Design the cover that closes the outboard end of a robot's wheel hub and carries the hub's outer bearing. Depths are from the wheel's outer face, inward.

- Rim: 122 bore, 11 deep, then 121.
- Bearing 6202, 35 outside and 11 wide, at 3 to 14. Its inner ring slides on a fixed axle that ends at a depth of 3.5.
- Planet carrier: 86 across, starts at 17.5. A boss on it, 26 across, reaches out to 14.7.
- A flat disc over the wheel's face holds the cover, through nine 5.5 mm holes on an 82 circle, in three groups of three, 30° apart within a group.
- Radial load on the bearing: up to 2.4 kN.
- The hub warms to 70 °C. Grease must stay in, and rain out.
- 240 a year.

The axle stops short of the cover, so the cover can be blind and needs no shaft seal. One O-ring in a groove round its spigot keeps grease in and water out.

It is turned from 6061 and anodised. Spigot, groove and bearing seat are cut in one chucking, because any error between them makes the wheel run out. The spigot is 121.94 across, a close fit in the rim, and passes the bearing's load straight into it.

Aluminium grows more than the bearing's steel, so the seat is 0.028 mm tight and the ring is bonded as well. Behind the bearing a recess 29 across and 0.6 deep keeps the turning cover off the fixed inner ring and the axle's end. 2.4 mm of metal remains there.

The body is 14 mm thick, enough for nine blind M5 threads 9 mm deep, and stays 3.5 mm off the carrier.

The model, in CadQuery:

```python
"""End cover. Z runs outboard from the middle of the wheel, whose outer face lies at RIM_Z: a depth in the brief is RIM_Z - z."""

import math
import cadquery as cq

PITCH = {5: 0.8}  # ISO 262, coarse
SOFT_SEAT = 0.028
CORE = {5: 4.2}


def circle(diameter, count, start=0):
    return [(diameter / 2 * math.cos(a), diameter / 2 * math.sin(a)) for a in (math.radians(start + 360 * k / count) for k in range(count))]


RIM_Z = 69
DISC_SCREWS = [point for start in (-30, 0, 30) for point in circle(82, 3, start)]
END_BEARING = (15, 35, 11, 21.4)
END_BEARING_Z = 55
RIM_PILOT = 122
PILOT_L = 10
ORING_ROOT, ORING_GROOVE = 118.8, (RIM_Z - 6.5, RIM_Z - 3.8)
END_SEAT = END_BEARING[1] - SOFT_SEAT

seat_r = END_SEAT / 2
seat_top = END_BEARING_Z + END_BEARING[2]
pilot_r = (RIM_PILOT - 0.06) / 2
pilot_z = RIM_Z - PILOT_L

# The closed half section (radius, z), with its chamfers drawn out.
cover = (
    cq.Workplane("XZ")
    .polyline([
        (seat_r + 0.5, END_BEARING_Z),
        (50 - 0.5, END_BEARING_Z),
        (50, END_BEARING_Z + 0.5),
        (50, pilot_z),
        (pilot_r - 0.8, pilot_z),
        (pilot_r, pilot_z + 0.8),
        (pilot_r, RIM_Z - 0.3),
        (pilot_r - 0.3, RIM_Z),
        (0, RIM_Z),
        (0, seat_top + 0.6),
        (29 / 2, seat_top + 0.6),
        (29 / 2, seat_top),
        (seat_r, seat_top),
        (seat_r, END_BEARING_Z + 0.5),
    ])
    .close()
    .revolve(360, (0, 0), (0, 1))
)

# O-ring groove
groove = (
    cq.Workplane("XY", origin=(0, 0, ORING_GROOVE[0]))
    .circle((RIM_PILOT + 1) / 2)
    .circle(ORING_ROOT / 2)
    .extrude(ORING_GROOVE[1] - ORING_GROOVE[0])
)
cover = cover.cut(groove)

# Blind M5 holes for the disc screws, drilled on past the thread
screw, depth = 5, 9
core = CORE[screw] / 2
drilled = depth + 2.5 * PITCH[screw]
cutter = (
    cq.Workplane("XZ", origin=(0, 0, RIM_Z))
    .polyline([
        (0, 0),
        (screw / 2, 0),
        (screw / 2, -depth),
        (core, -depth),
        (core, -drilled),
        (0, -drilled - 0.6 * core),
    ])
    .close()
    .revolve(360, (0, 0), (0, 1))
    .val()
)
holes = cq.Workplane("XY").pushPoints(DISC_SCREWS).eachpoint(lambda loc: cutter.moved(loc))
cover = cover.cut(holes)

result = cover
```
